For the shaking screen of a sand sifter, 120 a year. A mat of cross bars is bolted between two welded cheeks; this part goes between the mat's end plate and a cheek.

In mm, (forward, up) from the rearmost bolt:
- Gap to fill: 2 nominal, 1 to 3 after welding.
- M8 bolts at (0, 0), (161, −8), (196, 23), (317, −25), (316, 23).
- 35 bars of 6 mm end here, in open holes on a flat arch from (−90, 18) to (420, −12). Every fourth is 5.5 higher. They must not work out sideways.
- The cheek has two windows, within 229 to 314 by 7 to 62 and 321 to 385 by −36 to 70. Litter of 20 mm and more must not leave through them.
- Welded in the same gap, to be kept clear: a side bar along the cheek, with round ends of radius 22 about (21, 74) and 20 about (244, 76); a 27 mm cross tube at (−115, 12); a cross plate in front, whose rear face runs from (432, −16) to (427, −59). Bolted in it, and to be kept clear too: a wear strip below, whose upper edge falls from (150, −53) to (347, −90) and then rises to (385, −56).

It shakes at 5 Hz and about 2.5 g, in wet salt sand. The mat goes in from below.

The gap can't be held closely on a welded frame, so the part is a flat plate that comes in several thicknesses. The nominal one is 2 mm, and the fitter picks from 1 to 3. The bolts then clamp the mat solidly instead of bending the cheeks inward.

The same plate does two more jobs by its outline. It runs the whole length of the arch and covers every bar hole, the raised ones too, so no bar can creep out. Toward the front it rises to 79 mm above the datum and covers both windows, but for a corner of the rear one that is too small for 20 mm litter. Farther back its edge passes 4 mm under the side bar.

The five holes are 9 mm for M8, which lets the shim slide up beside the mat and find its bolts. It carries only clamping pressure, so laser-cut S235 will do, painted against the salt.

CAD program (OpenSCAD, mm):

```openscad
// Mat shim. It fills the mat's play between the cheeks, closes their windows and shuts the bars in; the fitter picks one from 1 to 3 thick.
//
// Pairs are (y, z) from the machine's origin, y forward and z up. The brief's datum, the rearmost bolt, is at (431, 196).

$fn = 96;

// the tip of the digging lip ahead of the bars, its slope in degrees, and the radius of the bars' arch
LIP_TIP = [963, 175];
NOSE_SLOPE = 6;
BED_R = 6000;
BAR_D = 6;
BAR_GAP = 9.5;
BAR_COUNT = 35;
CLEAT_EVERY = 4;
CLEAT_RISE = 5.5;
COMB_BELLY = -61;
SHIM_T = 2;
COMB_SCREWS = [[431, 196], [592, 188], [627, 219], [748, 171], [747, 219]];
SCREW_HOLE_D = 9;
LIP_WIDTH = 100;

function turned_about(point, centre, degrees) =
    let (d = point - centre, c = cos(degrees), s = sin(degrees))
    centre + [c * d.x - s * d.y, s * d.x + c * d.y];

function xy(corner) = [corner.x, corner.y];
function unit(v) = v / norm(v);

// The points of a corner's rounding; a corner is [u, v, radius].
function rounded(before, corner, after) =
    let (
        here = xy(corner),
        r = corner[2],
        a = unit(xy(before) - here),
        b = unit(xy(after) - here),
        half = acos(a * b) / 2,
        centre = here + unit(a + b) * r / sin(half),
        start = here + a * r / tan(half) - centre,
        sweep = sign(a.y * b.x - a.x * b.y) * (180 - 2 * half),
        from = atan2(start.y, start.x),
        steps = max(1, ceil($fn * abs(sweep) / 360))
    )
    [for (i = [0 : steps])
        let (angle = from + sweep * i / steps)
        centre + r * [cos(angle), sin(angle)]];

// A flat outline: corners are [u, v, radius].
module outline(corners) {
    n = len(corners);
    polygon([for (i = [0 : n - 1])
        each rounded(corners[(i + n - 1) % n], corners[i], corners[(i + 1) % n])]);
}

// A place on the screen: run is measured back from the lip's heel, above from the top of the bars.
function on_bed(run, above = 0) =
    let (centre = turned_about([LIP_TIP.x - LIP_WIDTH, LIP_TIP.y - BED_R], LIP_TIP, -NOSE_SLOPE))
    turned_about(centre + [0, BED_R + above], centre, run / BED_R * 180 / PI - NOSE_SLOPE);

BAR_PITCH = BAR_D + BAR_GAP;
CLEAT_RUN = sqrt(pow(BAR_PITCH, 2) - pow(CLEAT_RISE, 2));  // from a cleat to each of its neighbours
CLEAT_PITCH = (CLEAT_EVERY - 2) * BAR_PITCH + 2 * CLEAT_RUN;
BAR_GROUP = concat([for (k = [0 : CLEAT_EVERY - 2]) k * BAR_PITCH], CLEAT_PITCH - CLEAT_RUN);
BAR_RUNS = [for (k = [0 : BAR_COUNT - 1])
    BAR_GAP + BAR_D / 2 + floor(k / CLEAT_EVERY) * CLEAT_PITCH + BAR_GROUP[k % CLEAT_EVERY]];
MAT_FRONT = 2;
MAT_REAR = BAR_RUNS[BAR_COUNT - 1] + BAR_GAP;
MAT_TUBE_RUNS = [160, 345];  // two cross tubes of the mat, as runs along the arch; the plate is deepest round them

// The shim's lower edge, from rear to front; the mat's end plate has the same.
mat_belly = [
    concat(on_bed(MAT_REAR, -16), 5),
    concat(on_bed(MAT_TUBE_RUNS[1] + 18, COMB_BELLY), 25),
    concat(on_bed(MAT_TUBE_RUNS[0] - 18, COMB_BELLY), 25),
    concat(on_bed(MAT_TUBE_RUNS[0] - 80, -32), 40),
    concat(on_bed(MAT_FRONT, -25), 5)
];

top = [[830, 275, 10], [702, 275, 5], [702, 244, 25], [385, 244, 10], [365, 226, 10]];
corners = concat(
    [concat(on_bed(MAT_FRONT, 6), 4)],
    top,
    [concat(on_bed(MAT_REAR, 8), 4)],
    mat_belly
);

module shim() {
    rotate([90, 0, 90])
        linear_extrude(height = SHIM_T, center = true)
            difference() {
                outline(corners);
                for (at = COMB_SCREWS)
                    translate(at) circle(d = SCREW_HOLE_D);
            }
}

shim();
```
